A control cabinet on an indoor vehicle, 600 mm long and 760 mm wide, needs a cover that keeps dust out and opens by 100°. Sizes count from the cabinet's hinge end and its top edge. The cover turns on two 4 mm pins, one at each side, 8 mm in and 11 mm up. A console stands against the far end, at 600 mm. On the cabinet's rim lies a foam seal, 28 mm high when free, which seals when squeezed by about 30 %. Two quarter-turn locks, with 22 mm barrels flattened to 20 mm, sit at 522 mm, 280 mm each side of the middle. Two 150 N gas springs push it open. One per vehicle, 40 a year.

A flat sheet this size would bow between its locks and leak, so I fold a shallow pan from 1.5 mm DC01, with flanges on all four sides. The underside sits 19.5 mm above the cabinet, which squeezes the seal by 30 %.

The flanges are 17 mm high overall and stop 4 mm above the cabinet. The one behind the pivot is different. As the lid opens, that edge swings down past the pins. With 17 mm its corner would clear the rim by only 0.4 mm; cut to 16 mm it swings on a 10 mm radius and clears by 1 mm.

The pan is 597 mm long, which leaves 3 mm to the console. Holes of 4.3 mm in the side flanges let the pins through. The lock holes are 22.5 mm across with flats 20.4 mm apart, so the barrels can't turn with the key.

The model, in build123d:

```python
"""Lid. Built upside down: z = 0 is its outer face, x = 0 its middle, 298.5 mm from the hinge end.

PIVOT_X and LOCK_X count from the cabinet's middle, 300 mm from the hinge end.
"""

from build123d import *

THIN_T = 1.5
CABINET_L = 600
CABINET_W = 760
LID_H = 17
LID_SHORT = 3
LID_RELIEF = 1  # the flange behind the pivot is this much shorter, and swings clear of the cabinet's lip
PIVOT_X = -292
PIVOT_DROP = 10
PIVOT_D = 4
LOCK_X = 222
LOCK_Y = 280
LOCK_FLATS = 20
PANEL_HOLE = 22.5
UP = (Align.CENTER, Align.CENTER, Align.MIN)
DOWN = (Align.CENTER, Align.CENTER, Align.MAX)


def bent_section(points, t):
    """The section, in XZ, of a sheet whose middle runs through the points; the inside radius is one thickness."""
    with BuildSketch(Plane.XZ) as section:
        with BuildLine():
            FilletPolyline(*points, radius=1.5 * t)
        trace(line_width=t)
    return section.sketch


def fold_pan(length, width, height, t, lip_x=0, lip_y=0):
    """Adds a folded pan that stands on z = 0. Its lips are turned outward."""
    for span, other, lip, turn, side_gap in ((length, width, lip_x, 0, 0), (width, length, lip_y, 90, t + 0.3)):
        wall, top = span / 2 - t / 2, height - t / 2 * bool(lip)
        half = [(wall, t / 2), (wall, top)] + [(span / 2 + lip, top)] * bool(lip)
        section = bent_section([(-x, z) for x, z in half[::-1]] + half, t)
        extrude(section.rotate(Axis.Z, turn), other / 2 - 2 * t, both=True)
        with Locations(Rot(0, 0, turn)), Locations((-wall, 0, 2 * t), (wall, 0, 2 * t)):
            Box(t, other - 2 * side_gap, height - 2 * t - 2 * t * bool(lip), align=UP)


lock_x, pivot_x = LOCK_X + LID_SHORT / 2, PIVOT_X + LID_SHORT / 2
with BuildPart() as lid:
    fold_pan(CABINET_L - LID_SHORT, CABINET_W, LID_H, THIN_T)
    with Locations((-(CABINET_L - LID_SHORT) / 2, 0, LID_H)):
        Box(2 * THIN_T, CABINET_W, LID_RELIEF, align=DOWN, mode=Mode.SUBTRACT)
    with BuildSketch():
        with Locations((lock_x, -LOCK_Y), (lock_x, LOCK_Y)):
            Circle(PANEL_HOLE / 2)
        with Locations((lock_x, 0)):
            Rectangle(LOCK_FLATS + 0.4, CABINET_W, mode=Mode.INTERSECT)
    extrude(amount=THIN_T, mode=Mode.SUBTRACT)
    with Locations(Plane.XZ), Locations((pivot_x, PIVOT_DROP)):
        Hole(PIVOT_D / 2 + 0.15)

result = lid.part
```
